We need the wall that closes the front of a robot's electronics bay and keeps its two side frames square. Heights are from the floor, x from the middle.

The frames' inner faces are 264 mm apart, and flat up to 270, where their top bends begin. The deck's top is at 104; weld beads run along both corners between deck and frames. A push of up to 350 N can act sideways at the frames' top.

On the bay side hangs a circuit board on M3 standoffs at x −80, 0 and 80, heights 161 and 251. On the front side hangs a second board at x −112, 0 and 112, height 244, and two small boxes with M3 ears at x ±28 and ±116, height 192. The standoffs are 5.5 across flats with 6 mm studs. Three cable bundles pass at x −50, 0 and 50, height 135, in grommets for a 32 mm hole in 3 mm sheet. Indoor use, 150 a year.

A flat sheet does both jobs. I take 304, 3 mm thick, laser cut and welded to frames and deck: it matches the grommets and gives M3 six turns of thread, so no nuts are needed on the far side.

The sheet is 264 mm wide and runs from 104 to 270 mm. It stops where the frames start to bend, so the side welds lie on flat metal. The two lower corners are cut off by 6 mm to clear the weld beads.

The sideways push is small for a plate in shear. Through the row of grommet holes, 264 − 96 = 168 mm remain, so 350 / (168 × 3) = 0.7 MPa.

The closest threads are at x 0, heights 244 and 251. A stud that comes through next to the other board's standoff still clears it: 7 mm between centres, against 3.2 + 1.5 mm of metal.

CAD program (FreeCAD, mm):

```python
"""Front bulkhead, drawn lying flat: y is the height from the floor, and z points to the robot's front."""

import FreeCAD as App
import Part
from FreeCAD import Vector

SIDES = (1, -1)
DECK_Z = 100
DECK_T = 4
DECK_TOP = DECK_Z + DECK_T
SHEET = 3
FRAME_X = 132
FRAME_TOP = 276
GROMMET_D = 32
FRONT_PORTS = [(x, 135) for x in (-50, 0, 50)]
BOX_SCREWS = 88
CONVERTER_AT = (-72, 192)
RADIO_AT = (72, 192)
CONTROL_HOLES = [(x, k * 45) for x in (-80, 0, 80) for k in SIDES]
CONTROL_Z = 206
LIGHT_HOLES = (-112, 0, 112)
LIGHT_BOARD_Z = 252


def discs(*rows):
    """Round holes as cylinders through the sheet; each row is a diameter and its centres."""
    return [
        Part.makeCylinder(diameter / 2, SHEET, Vector(x, y, 0))
        for diameter, centres in rows
        for x, y in centres
    ]


def bulkhead_face():
    top = FRAME_TOP - 2 * SHEET
    chamfer = 6
    points = [
        (-FRAME_X + chamfer, DECK_TOP),
        (FRAME_X - chamfer, DECK_TOP),
        (FRAME_X, DECK_TOP + chamfer),
        (FRAME_X, top),
        (-FRAME_X, top),
        (-FRAME_X, DECK_TOP + chamfer),
    ]
    return Part.Face(Part.makePolygon([Vector(x, y, 0) for x, y in points + points[:1]]))


CONTROL_STANDOFFS = [(x, CONTROL_Z + y) for x, y in CONTROL_HOLES]
LIGHT_STANDOFFS = [(x, LIGHT_BOARD_Z - 8) for x in LIGHT_HOLES]
BOX_HOLES = [(x + k * BOX_SCREWS / 2, z) for x, z in (CONVERTER_AT, RADIO_AT) for k in SIDES]

part = bulkhead_face().extrude(Vector(0, 0, SHEET))
part = part.cut(discs((GROMMET_D, FRONT_PORTS), (3, CONTROL_STANDOFFS + LIGHT_STANDOFFS + BOX_HOLES)))

result = part
Part.show(result)
```
